Two equal arms carry a robot's tool on the ends of its wrist shaft. Design that arm.

The shaft's axis is the datum, y to the rear and z up, with the tool upright. Each shaft end is 15.01 mm in diameter and has a 3.98 mm cross hole along y. The end face is 8.5 mm outside the wrist housing, and the cross hole is 4 mm in from it. A flat plate that carries the tool joins both arms at the front: it lies at y = −20.5, from z = −42 to 14. The assembly swings by 90°, which brings the front plate underneath the shaft. In the level position a 7 mm stop pad lands on the arm, on the plane y = 14, centred at z = −19. A fixed flange is 30 mm above the axis.

Torque reaches 6.9 N m. The whole hangs on a fast arm, so keep it light. 600 a year.

The arm is 8 mm thick, flush with the shaft's end and 0.5 mm clear of the housing. The bore is 15.03 mm, a close sliding fit.

A 4 × 24 mm pin through shaft and arm passes the torque. It sees 6.9 / 0.015 = 460 N at each side of the shaft, or 37 MPa in shear. Its hole is reamed through both walls in one pass, so that they line up.

The front face is flat from z = −42 to 14 for the tool's plate, with two M4 holes at −14 and −34. It also lies on the anvil when the pin is pressed in. That may take 10 kN, an estimate to be tested, and would load the bore with about 108 MPa; 6061-T6 yields at 240. The pin itself would carry 10,000 / 12.57 = 796 MPa, which crushes a soft one, so it must be a hardened pin, ISO 8734.

The rear face is at y = 14 and stays flat to about z = −24, so the whole stop pad lands on it. Below that the outline slopes forward to save mass. It is milled from plate.

The part in build123d (millimetres):

```python
"""Wrist cheek."""

from build123d import *

X = Vector(1, 0, 0)
Y = Vector(0, 1, 0)
CUT = Mode.SUBTRACT
TAP_DRILL = {3: 2.5, 4: 3.3, 5: 4.2, 6: 5.0, 8: 6.8, 12: 10.2}
HOUSING_R = 20
CHEEK_BORE = 15.03
CHEEK_T = 8
CHEEK_R = 14
CHEEK_PLAY = 0.5
CHEEK_HEEL = -26
BRIDGE_Z = (-42, 14)
CHEEK_TAPPED, CHEEK_DRILLED = 9.5, 12  # depths for the bridge's screws
CROSS_PIN = 4
BRIDGE_Y = -HOUSING_R - CHEEK_PLAY


def across(axis, at):
    """The sketch plane square to an axis. Its coordinates are (y, z), (x, z) or (x, y)."""
    return Plane.YZ.offset(at) if axis == X else Plane.XZ.offset(-at) if axis == Y else Plane.XY.offset(at)


def pad(axis, span, outline, mode=Mode.ADD):
    """Extrudes an outline of (u, v) or (u, v, radius) corners over a span of an axis."""
    with BuildSketch(across(axis, span[0])) as sketch:
        Polygon(*[c[:2] for c in outline], align=None)
        for u, v, radius in (c for c in outline if len(c) > 2 and c[2]):
            fillet(sketch.vertices().sort_by_distance((u, v, 0))[0], radius)
    extrude(sketch.sketch, amount=span[1] - span[0], dir=axis, mode=mode)


def rounds(axis, span, d, points=((0, 0),), mode=Mode.ADD):
    """Round bosses, or holes, along an axis."""
    with BuildSketch(across(axis, span[0])) as sketch:
        with Locations(*points):
            Circle(d / 2)
    extrude(sketch.sketch, amount=span[1] - span[0], dir=axis, mode=mode)


def lead_in(part, d, size=0.5):
    """Chamfers the mouths of the bores of that diameter."""
    chamfer([e for e in part.edges().filter_by(GeomType.CIRCLE) if abs(2 * e.radius - d) < 1e-3 and e.is_closed], size)


BRIDGE_HOLES = (-34, -14)

span = (0, CHEEK_T)
with BuildPart() as cheek:
    pad(X, span, [(BRIDGE_Y, CHEEK_R), (BRIDGE_Y, BRIDGE_Z[0]), (-3, BRIDGE_Z[0], 3), (CHEEK_R, CHEEK_HEEL, 4), (CHEEK_R, CHEEK_R, 10)])
    rounds(X, span, CHEEK_BORE, mode=CUT)
    lead_in(cheek, CHEEK_BORE)
    rounds(Y, (BRIDGE_Y, CHEEK_R), CROSS_PIN, [(CHEEK_T / 2, 0)], CUT)
    for d, depth in ((4, CHEEK_TAPPED), (TAP_DRILL[4], CHEEK_DRILLED)):
        rounds(Y, (BRIDGE_Y, BRIDGE_Y + depth), d, [(CHEEK_T / 2, z) for z in BRIDGE_HOLES], CUT)

result = cheek.part
```
